Inside a camera fork, a gearmotor drives a worm. The motor and the worm's rear bearing need a mount. Datum: the pan axis, x left and y down, on a ledge that faces backward.

- Worm axis: x 23, y 12.2. Bearing: 5 x 13 x 4, its front flush with the ledge.
- Motor: behind the mount, 16 mm across, with a 6 mm pilot, two M2 threads at 5.5 mm radius, and a 7 mm shaft that must reach into the worm's socket.
- Ledge: bears only above and below, beyond 25 mm from the axis. M3 threads at (9, ±28.7), 3 mm dowels at (1.5, ±29.5).
- Room: a circle of radius 34.5 cut to 32.5 each side, with 6.5 mm corners.
- Leave free: everything right of x = -4, and a wiring space 24 wide and 40 high on the axis.
- Worm thrust: 69 N, both ways. The mount takes it backward; the worm's front bearing, in the fork, takes it forward.
- 300 a year, in dry gas.

Bearing and motor must share one axis, so both seats are cut in the same set-up, in a 6.5 mm plate of 6061-T6.

The outline follows the room with 0.5 mm to spare and stops at x = -3. A notch 16 mm deep and 42 mm high leaves the middle free, which makes the plate a C that rests on the ledge at top and bottom. The notch's 6.5 mm corners miss the brief, though: they reach 1.3 mm into the two left corners of the wiring space, and must be changed to 3 mm. One M3 screw and one dowel hold each end; the dowels keep the worm in line with its front bearing.

The bearing sits 4 mm deep, with a 9 mm relief 0.4 mm deeper so that its inner ring turns free. The motor's screws are only 5.5 mm from the axis, under the bearing's edge. Their heads are therefore sunk below its seat, and the motor is screwed on before the bearing goes in. That leaves 2.1 mm of plate at the motor, so its 7 mm shaft passes through to the worm.

CAD program (FreeCAD, mm):

```python
"""Tilt plate. Carries the tilt motor and the worm's rear bearing; it leaves the middle and the right half open. Its y is down."""

import FreeCAD as App
import Part
from FreeCAD import Vector

CLEAR = {2: 2.4, 2.5: 2.9, 3: 3.4, 4: 4.5, 5: 5.5}
LIGHT_GRIP = 0.01  # comes off the diameter of a seat that a bearing under 15 is pressed into
EDGE = 0.3
ROOM_R = 34.5
ROOM_X = 32.5
ROOM_CORNER = 6.5
SMALL_PILOT = 6
SMALL_SCREW_R = 5.5
SMALL_SINK = 1.1
MODULE = 0.8
WORM_D = 10
WORM_WHEEL_TEETH = 18
WORM_X = 23
WORM_Z = -(WORM_D + MODULE * WORM_WHEEL_TEETH) / 2
WORM_BEARING = (5, 13, 4)
WORM_RELIEF = (9, 0.4)
TILT_PLATE_T = 6.5
TILT_PLATE_X = -3
TILT_PLATE_BAY = (13, 21)
TILT_PLATE_WAY = 4.8
TILT_PLATE_SCREWS, TILT_PLATE_PINS = ([(x, way * z) for way in (-1, 1)] for x, z in ((9, 28.7), (1.5, 29.5)))
TILT_MOTOR_TURN = 60


def upright(shape):
    """The edges that run through the thickness of the plate."""
    return [e for e in shape.Edges if e.BoundBox.ZLength > TILT_PLATE_T / 2]


def hole(d, depth):
    return Part.makeCylinder(d / 2, depth)


def mouth(d, size, z=0):
    """The lead-in chamfer of a bore, or a countersink."""
    return Part.makeCone(d / 2 + size, d / 2, size, Vector(0, 0, z))


def worm_seat(depth):
    seat = hole(WORM_BEARING[1] - LIGHT_GRIP, depth)
    seat = seat.fuse(hole(WORM_RELIEF[0], depth + WORM_RELIEF[1]))
    return seat.fuse(mouth(WORM_BEARING[1] - LIGHT_GRIP, EDGE))


def tilt_motor_screw(sunk):
    screw = hole(TILT_PLATE_WAY, sunk)
    screw = screw.fuse(hole(CLEAR[2], TILT_PLATE_T))
    return screw.fuse(mouth(CLEAR[2], SMALL_SINK, sunk))


sunk = WORM_BEARING[2] + WORM_RELIEF[1]
worm = Vector(WORM_X, -WORM_Z, 0)

# A circle cut to a width, with round corners
right = ROOM_X - 0.5
plate = Part.makeCylinder(ROOM_R - 0.5, TILT_PLATE_T).common(
    Part.makeBox(right - TILT_PLATE_X, 2 * ROOM_R, TILT_PLATE_T, Vector(TILT_PLATE_X, -ROOM_R, 0))
).Solids[0]
plate = plate.makeFillet(ROOM_CORNER, [e for e in upright(plate) if e.CenterOfMass.x > right - 0.01])

bay_x, bay_y = TILT_PLATE_BAY
bay = Part.makeBox(2 * bay_x, 2 * bay_y, TILT_PLATE_T, Vector(-bay_x, -bay_y, 0))
plate = plate.cut(bay.makeFillet(ROOM_CORNER, upright(bay)))

for places, d in ((TILT_PLATE_SCREWS, CLEAR[3]), (TILT_PLATE_PINS, 3.02), ([(WORM_X, -WORM_Z)], SMALL_PILOT)):
    for x, y in places:
        plate = plate.cut(hole(d, TILT_PLATE_T).translated(Vector(x, y, 0)))

# The bearing seat and the motor screws are sunk from the z = 0 face
seat = worm_seat(WORM_BEARING[2]).rotated(Vector(0, 0, 0), Vector(0, 0, 1), -TILT_MOTOR_TURN)
plate = plate.cut(seat.translated(worm))
screw = tilt_motor_screw(sunk).translated(Vector(-SMALL_SCREW_R, 0, 0))
for angle in (-TILT_MOTOR_TURN, 180 - TILT_MOTOR_TURN):
    plate = plate.cut(screw.rotated(Vector(0, 0, 0), Vector(0, 0, 1), angle).translated(worm))

result = plate.removeSplitter()
Part.show(result)
```
